- Seal between a cast connector box and the steel rear plate of a robot's base, IP65, with oily coolant about.
- Box flange: 116 × 144 mm, corner radius 6, rigid and machined flat. Along its sides the land is 5.5 mm wide.
- Four M4 screws at (±52, ±66) from the flange's centre. At each corner the box's opening stays 13.6 mm from the screw's centre.
- The screws pull the flange straight down on the seal; nothing else limits the squeeze.
- The box comes off whenever the cell inside is changed, and the same seal goes back.
- 800 a year.

With no stop under the flange, a soft foam would be crushed flat. Both faces are stiff and flat, so a thin solid rubber does the job: 1 mm NBR, which stands oil and can be used again. Tightened to about 0.8 mm it is squeezed by 20%.

The band is 5 mm wide and follows the flange's edge, 0.5 mm short of the opening, so it doesn't hang into the box.

At the corners the screws lie outside the box's wall, and the flange is wider there. I fill it with ears of 12 mm radius round each screw. They end 1.6 mm before the opening and leave nearly 10 mm of rubber between the screw hole and the inside. The holes are 4.3 mm, close round the M4 screws, which also hold the gasket in place while the box is fitted.

It is cut from sheet on a steel-rule die.

CAD program (CadQuery, mm):

```python
"""Box gasket."""

import cadquery as cq

GASKET = 1
BOX_HALF = (58, 72)


def corners(u, v):
    return [(-u, -v), (u, -v), (u, v), (-u, v)]


BOX_SCREWS = corners(BOX_HALF[0] - 6, BOX_HALF[1] - 6)
band = 5
screws = BOX_SCREWS
ear = 12
hole = 4.3
thickness = GASKET

ears = cq.Workplane("XY").pushPoints(screws).circle(ear).extrude(thickness)
window = (
    cq.Workplane("XY")
    .rect(2 * (BOX_HALF[0] - band), 2 * (BOX_HALF[1] - band))
    .extrude(thickness)
    .cut(ears)
)
holes = cq.Workplane("XY").pushPoints(screws).circle(hole / 2).extrude(thickness)

flat = (
    cq.Workplane("XY")
    .rect(2 * BOX_HALF[0], 2 * BOX_HALF[1])
    .extrude(thickness)
    .edges("|Z")
    .fillet(6)
    .cut(window)
    .cut(holes)
)

result = flat
```
